We need the upper part of a small servo's case. It closes the gear chamber, steadies the shafts and hangs the servo in its frame. Measure x and y from the case centre and heights from the servo's underside, in mm.
- Lower case: seam at 20, outline 32.5 x 17, with a rim 30.3 x 14.8 standing 0.6 up, which goes round each corner screw at a radius of 1.8. Four 1.6 screws rise at (±14.4, ±6.65), tips at 26.5.
- Frame: top face at 25.2, opening 33 x 17.5, rubbers for 4.2 holes on 38.6 x 8.
- x = -7.7: bearing 6 x 10 x 2.5, underside 30.5, outer ring fixed. The horn starts at 35. A 14.3 wheel turns below 26.9.
- x = 1.3 and 8.5: pin bushes, 3.1 across the knurl and 1.4 long, from 29.8. An 11.4 wheel at x = 1.3 reaches 29.7.
- Label: 7.8 x 11.8 and 0.1 thick, glued on top at x = 5.2.

In a stall the bearing takes about 100 N sideways. Use is dry and dusty; 30,000 a year.

Glass-filled nylon, moulded, gives bearing seat, bush seats and mounting ears in one piece. The mould parts at the underside of the ears, where the skin is widest, and the walls draft away both ways.

Walls are 1.0 mm, which leaves the large wheel about 0.2 mm a side. The bearing presses by 0.06 mm into a seat inside a 12.6 mm boss, with some 1.3 mm of nylon round it. A relief above the seat keeps the turning ring free, and the shaft hole is 6.3 mm.

The bushes end at 31.2, above the cover's 31 mm shoulder, so a raised pad to 32.2 covers them. It is cored from below between the bosses.

The ears are 2 mm thick and blend into the end walls. Their 4.2 mm holes open outward through 2.5 mm slots. The screws cut their thread in 1.35 mm pilots, 9 mm deep, with 6.5 mm of screw inside.

The model, in FreeCAD:

```python
"""Top cover."""

import math
import FreeCAD as App
import Part
from FreeCAD import Vector

MOTOR_TEETH, WHEEL_1_TEETH = (0.3, 9), (0.3, 39)  # module, count
PINION_3_TEETH, OUTPUT_TEETH = (0.4, 11), (0.4, 34)


def centres(pinion, wheel):
    return pinion[0] * (pinion[1] + wheel[1]) / 2


OUTPUT_X = -7.7
CENTRE_X = OUTPUT_X + centres(PINION_3_TEETH, OUTPUT_TEETH)
MOTOR_X = CENTRE_X + centres(MOTOR_TEETH, WHEEL_1_TEETH)  # the end pin stands over the motor
CASE_L, CASE_W, CORNER_R = 32.5, 17, 1.3
DRAFT, COVER_DRAFT = 0.5, 1
HIGH_SEAM = 20
SEAM_BREAK = 0.15
COVER_WALL = 1
INSIDE_R = 0.25
SCREW_X, SCREW_Y, POST_R, POST_BLEND = 14.4, 6.65, 1.75, 0.4
SCREW_PILOT_D = 1.35
SCREW_PILOT_DEPTH = 9
LEAD_IN = 0.3
EAR_Z, EAR_T, EAR_L, EAR_W, EAR_R, EAR_BLEND = 25.2, 2, 44.6, 16.1, 0.3, 0.5
MOUNT_X, MOUNT_Y, MOUNT_D, MOUNT_SLOT = 38.6, 8, 4.2, 2.5
SHOULDER_Z, SHOULDER_R = 31, 0.7
PAD_Z, PAD_W, PAD_END_X, PAD_CORNER_R, PAD_EDGE_R, LOBE_R = 32.2, 14.2, 10.2, 0.9, 0.25, 3.9
BEVEL_X, BEVEL_ANGLE, BEVEL_BLEND = -13.1, 37, 1.5  # where the bevel of the lead end leaves the pad
BOSS_D, BOSS_Z, CROWN_D, CROWN_Z, BOSS_EDGE_R, SHAFT_HOLE_D = 12.6, 33.9, 10.3, 34.5, 0.15, 6.3
LABEL_X = 5.2
LABEL_L = 7.8
LABEL_W = 11.8
LABEL_R = 0.4
LABEL_MARGIN, LABEL_RECESS = 0.2, 0.15
CEILING_Z = SHOULDER_Z - COVER_WALL
VAULT_Z, VAULT_W = PAD_Z - COVER_WALL, PAD_W - 2 * COVER_WALL  # the pad is cored out from below
BUSH_BOSS_D = 4.8
BEARING_OUTSIDE, BEARING_WIDTH, BEARING_OUTER_D = 10, 2.5, 9  # MR106
UPPER_PRESS = 0.06
BEARING_RELIEF = 0.3
BUSH_D = 3
BUSH_L = 1.4
BUSH_PROUD = 0.2
OUTPUT_Z = 20.3
COLLAR_TOP = 10.05
OUTPUT_FLOAT = 0.15
UPPER_BEARING_Z = OUTPUT_Z + COLLAR_TOP + OUTPUT_FLOAT
SCREW_SPOTS = [(i * SCREW_X, j * SCREW_Y) for i in (-1, 1) for j in (-1, 1)]
ORIGIN, UP = Vector(0, 0, 0), Vector(0, 0, 1)


def lean(height, draft=DRAFT):
    return height * math.tan(math.radians(draft))


def profile(arcs, z, inset=0):
    """A closed anticlockwise wire of arcs (x, y, radius, from, to), with lines between them."""
    bends = []
    for x, y, r, start, end in arcs:
        r += -inset if end > start else inset
        turns = [math.radians(a) for a in (start, (start + end) / 2, end)]
        bends.append([Vector(x + r * math.cos(t), y + r * math.sin(t), z) for t in turns])
    edges = []
    for bend, following in zip(bends, bends[1:] + bends[:1]):
        edges.append(Part.Arc(*bend).toShape())
        if bend[2].distanceToPoint(following[0]) > 1e-5:
            edges.append(Part.LineSegment(bend[2], following[0]).toShape())
    return Part.Wire(edges)


def drafted(arcs, z, height, angle=DRAFT):
    """An extrusion with draft: it narrows away from its profile."""
    return Part.makeLoft([profile(arcs, z), profile(arcs, z + height, lean(abs(height), angle))], True, True)


def drafted_disc(x, z, d, height):
    return Part.makeCone(d / 2, d / 2 - lean(height, COVER_DRAFT), height, Vector(x, 0, z))


def rounded(length, width, radius, x=0):
    """A rectangle with round corners."""
    a, b = length / 2 - radius, width / 2 - radius
    return [(x + a, b, radius, 0, 90), (x - a, b, radius, 90, 180),
            (x - a, -b, radius, 180, 270), (x + a, -b, radius, 270, 360)]


def room(length, width, post_r, blend=POST_BLEND):
    """A rectangle that goes round the four corner posts."""
    corner = [
        (length / 2 - blend, SCREW_Y - post_r - blend, blend, 0, 90),
        (SCREW_X, SCREW_Y, post_r, 270, 180),
        (SCREW_X - post_r - blend, width / 2 - blend, blend, 0, 90),
    ]
    half = corner + [(-x, y, r, 180 - end, 180 - start) for x, y, r, start, end in reversed(corner)]
    return half + [(-x, -y, r, start + 180, end + 180) for x, y, r, start, end in half]


def vault_plan(blend=POST_BLEND):
    """One side of the vault, between the shaft boss, the bush bosses and the pad walls."""
    boss_r, bush_r = BOSS_D / 2, BUSH_BOSS_D / 2
    end_x, side_y, rib_y = PAD_END_X - COVER_WALL - blend, VAULT_W / 2 - blend, BUSH_BOSS_D / 4 + blend
    # directions from the boss centres to the centres of the blends
    boss_side = math.degrees(math.asin(side_y / (boss_r + blend)))
    boss_rib = math.degrees(math.asin(rib_y / (boss_r + blend)))
    bush_rib = 180 - math.degrees(math.asin(rib_y / (bush_r + blend)))
    bush_end = math.degrees(math.acos((end_x - MOTOR_X) / (bush_r + blend)))

    def beside(x, r, angle):
        t = math.radians(angle)
        return x + (r + blend) * math.cos(t), (r + blend) * math.sin(t)

    return [
        (OUTPUT_X, 0, boss_r, boss_side, boss_rib),
        (*beside(OUTPUT_X, boss_r, boss_rib), blend, 180 + boss_rib, 270),
        (*beside(CENTRE_X, bush_r, bush_rib), blend, 270, 180 + bush_rib),
        (CENTRE_X, 0, bush_r, bush_rib, 90),
        (MOTOR_X, 0, bush_r, 90, bush_end),
        (*beside(MOTOR_X, bush_r, bush_end), blend, 180 + bush_end, 360),
        (end_x, side_y, blend, 0, 90),
        (*beside(OUTPUT_X, boss_r, boss_side), blend, 90, 180 + boss_side),
    ]


def edges_at(shape, z):
    return [e for e in shape.Edges if abs(e.CenterOfMass.z - z) < 0.001]


def along_x(edge):
    return edge.CenterOfMass.x


def seat(x, mouth_z, depth, d, y=0, lead=LEAD_IN):
    """A moulded bore with a lead-in, running upward from the mouth."""
    points = [(0, mouth_z), (d / 2 + lead / 2, mouth_z), (d / 2, mouth_z + lead), (d / 2, mouth_z + depth), (0, mouth_z + depth)]
    section = Part.makePolygon([Vector(x + r, y, z) for r, z in points + points[:1]])
    return Part.Face(section).revolve(Vector(x, y, 0), UP, 360)


def bevel(drop=0):
    """What the bevel takes off the lead end of the top cover."""
    run = CASE_W / 2
    top, slope = PAD_Z - drop / math.cos(math.radians(BEVEL_ANGLE)), math.tan(math.radians(BEVEL_ANGLE))
    points = [(BEVEL_X - run / 2, top - slope * run / 2), (BEVEL_X + run, top + slope * run), (BEVEL_X - run / 2, top + slope * run)]
    wedge = Part.makePolygon([Vector(x, -CASE_W, z) for x, z in points + points[:1]])
    return Part.Face(wedge).extrude(Vector(0, 2 * CASE_W, 0))


outline = rounded(CASE_L, CASE_W, CORNER_R)  # the case in plan

pad = drafted(rounded(PAD_END_X + CASE_L / 2, PAD_W, PAD_CORNER_R, (PAD_END_X - CASE_L / 2) / 2), CEILING_Z, PAD_Z - CEILING_Z, COVER_DRAFT)
lobe = drafted_disc(MOTOR_X, CEILING_Z, 2 * LOBE_R, PAD_Z - CEILING_Z)
lobe = lobe.rotated(Vector(MOTOR_X, 0, 0), UP, 180)  # its seam lies inside the pad
pad = pad.fuse(lobe).removeSplitter()
pad = pad.cut(bevel())
pad = pad.makeFillet(BEVEL_BLEND, [min(edges_at(pad, PAD_Z), key=along_x)])
pad = pad.makeFillet(PAD_EDGE_R, [e for e in edges_at(pad, PAD_Z) if along_x(e) > OUTPUT_X])  # runs on down the bevel
pad = pad.common(Part.makeBox(CASE_L, CASE_W, CASE_W, Vector(-CASE_L / 2, -CASE_W / 2, SHOULDER_Z - SHOULDER_R / 2)))

inset = lean(EAR_Z - HIGH_SEAM) + COVER_WALL
hollow = drafted(room(CASE_L - 2 * inset, CASE_W - 2 * inset, POST_R), HIGH_SEAM, CEILING_Z - HIGH_SEAM)
hollow = hollow.makeFillet(INSIDE_R, edges_at(hollow, CEILING_Z))
hollow = hollow.cut(bevel(COVER_WALL))
vault = drafted(vault_plan(), CEILING_Z, VAULT_Z - CEILING_Z, COVER_DRAFT)
vault = vault.makeFillet(INSIDE_R, edges_at(vault, VAULT_Z))
hollow = hollow.fuse([vault, vault.mirror(ORIGIN, Vector(0, 1, 0))])

# where each ear leaves the end wall, and on round the corners
core = drafted(outline, EAR_Z, EAR_T + 2 * EAR_BLEND, COVER_DRAFT)
ear_blend = core.fuse(Part.makeBox(EAR_L, 2 * CASE_W, EAR_T, Vector(-EAR_L / 2, -CASE_W, EAR_Z))).removeSplitter()
ear_blend = ear_blend.makeFillet(EAR_BLEND, [
    e for e in edges_at(ear_blend, EAR_Z + EAR_T)
    if abs(e.CenterOfMass.x) < CASE_L / 2 and abs(e.CenterOfMass.y) < CASE_W / 2
])
blend_w = EAR_W - 2 * lean(EAR_T)
ear_blend = ear_blend.common(Part.makeBox(EAR_L, blend_w, EAR_T, Vector(-EAR_L / 2, -blend_w / 2, EAR_Z + EAR_T)))
ear_blend = ear_blend.cut(core)

# the skin is widest at the underside of the ears, where the mould parts
cover = drafted(outline, EAR_Z, SHOULDER_Z - EAR_Z, COVER_DRAFT)
cover = cover.cut(bevel())
cover = cover.makeFillet(2 * SHOULDER_R, [min(edges_at(cover, SHOULDER_Z), key=along_x)])
cover = cover.makeFillet(SHOULDER_R, [max(edges_at(cover, SHOULDER_Z), key=along_x)])  # runs on all round
skirt = drafted(outline, EAR_Z, HIGH_SEAM - EAR_Z)
skirt = skirt.makeChamfer(SEAM_BREAK, edges_at(skirt, HIGH_SEAM))

# two-step boss round the shaft
boss = drafted_disc(OUTPUT_X, CEILING_Z, BOSS_D + 2 * lean(BOSS_Z - CEILING_Z, COVER_DRAFT), BOSS_Z - CEILING_Z)
boss = boss.makeFillet(BOSS_EDGE_R, edges_at(boss, BOSS_Z))
crown = drafted_disc(OUTPUT_X, BOSS_Z, CROWN_D, CROWN_Z - BOSS_Z)
crown = crown.makeFillet(BOSS_EDGE_R, edges_at(crown, CROWN_Z))
boss = boss.fuse(crown)

# ears with four slotted holes for servo mounting rubbers
ears = drafted(rounded(EAR_L, EAR_W, EAR_R), EAR_Z, EAR_T)
for y in (-MOUNT_Y / 2, MOUNT_Y / 2):
    hole = Part.makeCone(MOUNT_D / 2, MOUNT_D / 2 + lean(EAR_T), EAR_T, Vector(MOUNT_X / 2, y, EAR_Z))
    low, high = MOUNT_SLOT / 2, MOUNT_SLOT / 2 + lean(EAR_T)
    slot = Part.Face(Part.makePolygon([
        Vector(MOUNT_X / 2, y - low, EAR_Z),
        Vector(MOUNT_X / 2, y + low, EAR_Z),
        Vector(MOUNT_X / 2, y + high, EAR_Z + EAR_T),
        Vector(MOUNT_X / 2, y - high, EAR_Z + EAR_T),
        Vector(MOUNT_X / 2, y - low, EAR_Z),
    ])).extrude(Vector(EAR_L - MOUNT_X, 0, 0))
    mount = hole.fuse(slot)
    ears = ears.cut(mount).cut(mount.rotated(ORIGIN, UP, 180))

for part in (skirt, pad, boss, ears, ear_blend):
    cover = cover.fuse(part).removeSplitter()

label = rounded(LABEL_L + 2 * LABEL_MARGIN, LABEL_W + 2 * LABEL_MARGIN, LABEL_R + LABEL_MARGIN, LABEL_X)
cover = cover.cut(Part.Face(profile(label, PAD_Z)).extrude(Vector(0, 0, -LABEL_RECESS)))

# gear chamber, bearing seat, bush seats and screw pilots
cover = cover.cut(hollow)
seat_top = UPPER_BEARING_Z + BEARING_WIDTH
cover = cover.cut(seat(OUTPUT_X, CEILING_Z, seat_top - CEILING_Z, BEARING_OUTSIDE - UPPER_PRESS))
cover = cover.cut(Part.makeCylinder(BEARING_OUTER_D / 2, BEARING_RELIEF, Vector(OUTPUT_X, 0, seat_top)))
cover = cover.cut(Part.makeCylinder(SHAFT_HOLE_D / 2, CROWN_Z - seat_top, Vector(OUTPUT_X, 0, seat_top)))
for x in (CENTRE_X, MOTOR_X):
    cover = cover.cut(seat(x, CEILING_Z, BUSH_L - BUSH_PROUD, BUSH_D))
for x, y in SCREW_SPOTS:
    cover = cover.cut(seat(x, HIGH_SEAM, SCREW_PILOT_DEPTH, SCREW_PILOT_D, y, 2 * LEAD_IN))

result = cover.removeSplitter()
Part.show(result)
```
